A bucket ladder lifts soil on two steel roller chains at 65 degrees. Something under each chain's loaded strand must stop it sagging.

Heights are from the ladder's centre line, widths from the machine's middle, in mm:

- The side plate spans widths 87.5 to 97. It has four seats at height 40, spaced 153 apart, each with an M4 thread in the plate's middle.
- The chain's link plates span widths 103.6 to 116.4, and their lower edges run at height 46.8 when taut.
- Scoop hangers pass from width 118.3 outward.
- An actuator lies below, up to height 38.
- The chain wheels, 635 apart, have radii of 48 at the foot and 56 at the head. The seats are centred 317.5 from the foot.
- Loaded scoops weigh about 0.6 kg each and follow every 89 mm at 0.44 m/s, in abrasive dust, without oil.

Two a year.

The scoops press lightly: at this slope each puts little more than 1 N on a side. Wear matters, not strength. Acetal slides dry on steel and is cheap to replace, so the rail is a plain strip of it.

A 6.35 mm sheet on the seats brings the surface to 46.35 mm, 0.4 under the taut chain. The strand touches only when it sags, which spares both.

The strip is 30 mm wide. It starts flush with the plate's inner face and ends at 117.5 mm, so it lies under both rows of link plates and clears the hangers by 0.8 mm. Its outer part overhangs the plate, above the actuator.

It is 511 mm long and ends 62 mm short of both wheel axes, which leaves about 18 mm to the head wheel. Four 4.5 mm holes match the seats. The outline and holes are cut on the laser in one go, with 3 mm corners.

The part in build123d (millimetres):

```python
"""Wear rail. Carries the loaded strand over the depth actuator.

z = 0 is the seats' face, at height 40, and z points to the chain. y = 0 is the side plate's middle, at width 92.3, and y points
outward. x runs along the ladder from midway between the wheel axes.
"""

from build123d import *

SIDES = (-1, 1)
Z = Vector(0, 0, 1)
CUT = Mode.SUBTRACT
PLATE = 9.53
QUARTER = 6.35
M4_CLEAR = 4.5
RAIL_PADS = (88, 241, 394, 547)
WEAR_RAIL = (511, 30)
RAIL_MIDDLE = sum(RAIL_PADS) / len(RAIL_PADS)
RAIL_HOLES = [(a - RAIL_MIDDLE, 0) for a in RAIL_PADS]


def up(height):
    return Pos(0, 0, height)


def corners(width, height, centre=(0, 0)):
    return [(centre[0] + a * width / 2, centre[1] + b * height / 2) for b in SIDES for a in SIDES]


def outline(points, radius=0):
    with BuildSketch(mode=Mode.PRIVATE) as sketch:
        with BuildLine():
            Polyline(*points, close=True)
        make_face()
        if radius:
            fillet(sketch.vertices(), radius)
    return sketch.sketch


def slab(sketch, z0, z1, mode=Mode.ADD):
    extrude(up(z0) * sketch, z1 - z0, dir=Z, mode=mode)


def block(width, height, z0, z1, centre=(0, 0), radius=0, mode=Mode.ADD):
    a, b, c, d = corners(width, height, centre)
    slab(outline([a, b, d, c], radius), z0, z1, mode)


def bosses(places, d, z0, z1, mode=Mode.ADD):
    with Locations(*places), Locations(up((z0 + z1) / 2)):
        Cylinder(d / 2, z1 - z0, mode=mode)


def holes(places, d, z0=-20, z1=20):
    bosses(places, d, z0, z1, CUT)


with BuildPart() as part:
    block(*WEAR_RAIL, 0, QUARTER, (0, (WEAR_RAIL[1] - PLATE) / 2), 3)
    holes(RAIL_HOLES, M4_CLEAR)

result = part.part
```
